The beam guides a robot's reach carriage. Datum: its underside, on the swing axis; x points backwards.

- Saddle below: M6 screws at x ±100 and ±165, y ±23.
- Size 20 rails on both sides: seats 64 mm apart, centred 40 mm up, M5 every 60 mm from x −510 to 270.
- End blocks, 64 x 80 mm, at x −515 and 277: M5 screws at y ±26, 6 and 74 mm up.
- A 25 mm belt runs lengthwise 70 mm up and returns 9 mm up.
- Buffer supports, 41 mm wide, stand 29 mm up, on M4 screws at x −509 and 271, y ±15. Between them a striker, 40 mm wide, runs down to 36.5 mm up. Under it lie two sensors, 6 mm high: M3 at x −463, −447, 204 and 220, y 15; their 3 mm lead leaves downwards at x 125, y 17.
- Load: 50 N at x −1,755 with the carriage at x −398. It may bend 0.5 mm there.
- 200 a year.

Everything that runs lengthwise suits an extrusion: one section gives the striker's channel, the belt's return and both rail walls. It is 64 x 80 mm in 6063-T6, sawn to 792 mm.

The top channel is 42 mm wide, and its floor lies 29 mm up. Below a 6 mm web, a closed void lets the belt back, with 2.5 mm free on each side. The walls beside the channel are 11 mm thick at the rails, so M5 screws get 11 mm of thread and end flush inside, clear of the striker.

With the carriage out, its middle hangs 233 mm beyond the last saddle screws. The blank's moment there is 50 x 1,357 = 68 N m. With a second moment of about 1.3 million mm⁴, that lowers the blank by some 0.3 mm.

As extruded, the sides aren't straight enough for rails, so their seats are milled. Shallow grooves beside them keep the cutter on the seats alone.

The part in build123d (millimetres):

```python
"""Beam. The origin is on the swing axis, 40 mm above the underside."""

from build123d import *

UP = (0, 0, 1)
DOWN = (0, 0, -1)
REAR = (1, 0, 0)
FRONT = (-1, 0, 0)
FAR = (0, 1, 0)
CUT = Mode.SUBTRACT
ON_BASE = (Align.CENTER, Align.CENTER, Align.MIN)
PITCH = {3: 0.5, 4: 0.7, 5: 0.8, 6: 1, 8: 1.25, 10: 1.5, 12: 1}
TAP_DRILL = {3: 2.5, 4: 3.3, 5: 4.2, 6: 5, 8: 6.8, 10: 8.5, 12: 11}


def grid(us, vs):
    return [(u, v) for u in us for v in vs]


def pair(half, middle=0):
    return (middle - half, middle + half)


def row(first, step, count):
    return [first + step * k for k in range(count)]


def shifted(points, du=0, dv=0):
    return [(u + du, v + dv) for u, v in points]


LIMIT_LAG = 2
RAIL_PITCH = 60
HUB_Z = 992
HUB_H = 33
SADDLE_T = 15
SADDLE_Z = HUB_Z + HUB_H
REACH_STROKE, REACH_RANGE = (-100, 430), (-115, 440)  # at work, and from buffer to buffer
BEAM_FRONT, BEAM_REAR, BEAM_W, BEAM_H = -515, 277, 64, 80
BEAM_Z = SADDLE_Z + SADDLE_T
RAIL_Z = BEAM_Z + BEAM_H / 2
CHANNEL_FLOOR = -11
BEAM_SIDE = [(32, -40), (32, -29), (30.5, -27), (30.5, -13), (32, -11.5), (32, 11.5), (30.5, 13), (30.5, 15), (31.5, 16),
             (31.5, 18), (30.5, 19), (30.5, 28), (32, 30), (32, 40), (21, 40), (21, CHANNEL_FLOOR)]
BEAM_VOID = [(15, -34), (15, -26), (18, -23), (18, CHANNEL_FLOOR - 6)]
BEAM_SCREWS = grid((-165, -100, 100, 165), pair(23))
RAIL_X = -585
RAIL_HOLES = row(15, RAIL_PITCH, 15)
RAIL_SCREWS = grid([RAIL_X + x for x in RAIL_HOLES[1:]], [RAIL_Z])
END_SCREWS = grid(pair(26), pair(34))
ABUTMENT_L = 12
REACH_BUFFER_L = 40
ABUTMENTS, ABUTMENT_Y = (BEAM_FRONT + ABUTMENT_L / 2, BEAM_REAR - ABUTMENT_L / 2), pair(15)
STRIKER_X = (BEAM_FRONT + ABUTMENT_L + REACH_BUFFER_L + REACH_RANGE[1], BEAM_REAR - ABUTMENT_L - REACH_BUFFER_L + REACH_RANGE[0])
REACH_SENSORS = (STRIKER_X[0] - REACH_STROKE[1] - LIMIT_LAG, STRIKER_X[1] - REACH_STROKE[0] + LIMIT_LAG)  # they see the striker's ends
SENSOR_Y = 15
SENSOR_HOLES = grid(pair(8), [0])
SENSOR_WAY = (125, 17)
SENSOR_SCREWS = [p for x in REACH_SENSORS for p in shifted(SENSOR_HOLES, x, SENSOR_Y)]


def on_x(x, points):
    return [(x, y, z) for y, z in points]


def on_y(y, points):
    return [(x, y, z) for x, z in points]


def on_z(z, points):
    return [(x, y, z) for x, y in points]


def mirrored(half):
    return [*half, *[(-u, v) for u, v in reversed(half)]]


def facing(point, way, x_way=None):
    """The place at a point whose z axis runs along way."""
    return Location(Plane(origin=point, z_dir=way, x_dir=x_way or (FAR if way[0] else REAR)))


def boss(points, way, d, length, mode=Mode.ADD):
    with Locations(*[facing(p, way) for p in points]):
        Cylinder(d / 2, length, align=ON_BASE, mode=mode)


def drill(points, way, d, depth):
    boss(points, way, d, depth, CUT)


def tap(points, way, m, depth):
    """Blind tapped holes, drilled three pitches deeper than the thread."""
    drill(points, way, TAP_DRILL[m], depth + 3 * PITCH[m])
    drill(points, way, m, depth)


with BuildPart() as part:
    with BuildSketch(Plane.YZ.offset(BEAM_FRONT)):
        Polygon(*mirrored(BEAM_SIDE), align=None)
        Polygon(*mirrored(BEAM_VOID), align=None, mode=CUT)
    extrude(amount=BEAM_REAR - BEAM_FRONT)
    drill(on_y(-BEAM_W / 2, shifted(RAIL_SCREWS, 0, -RAIL_Z)), FAR, 5, BEAM_W)  # M5 screws of the HGR20 rails
    tap(on_z(-BEAM_H / 2, BEAM_SCREWS), UP, 6, 13)
    tap(on_x(BEAM_FRONT, END_SCREWS), REAR, 5, 14)
    tap(on_x(BEAM_REAR, END_SCREWS), FRONT, 5, 14)
    drill(on_z(CHANNEL_FLOOR, grid(ABUTMENTS, ABUTMENT_Y)), DOWN, 4, 8)
    drill(on_z(CHANNEL_FLOOR, SENSOR_SCREWS), DOWN, 3, 8)
    drill([(*SENSOR_WAY, CHANNEL_FLOOR)], DOWN, 5.5, BEAM_H)  # way for the sensor lead

result = part.part
```
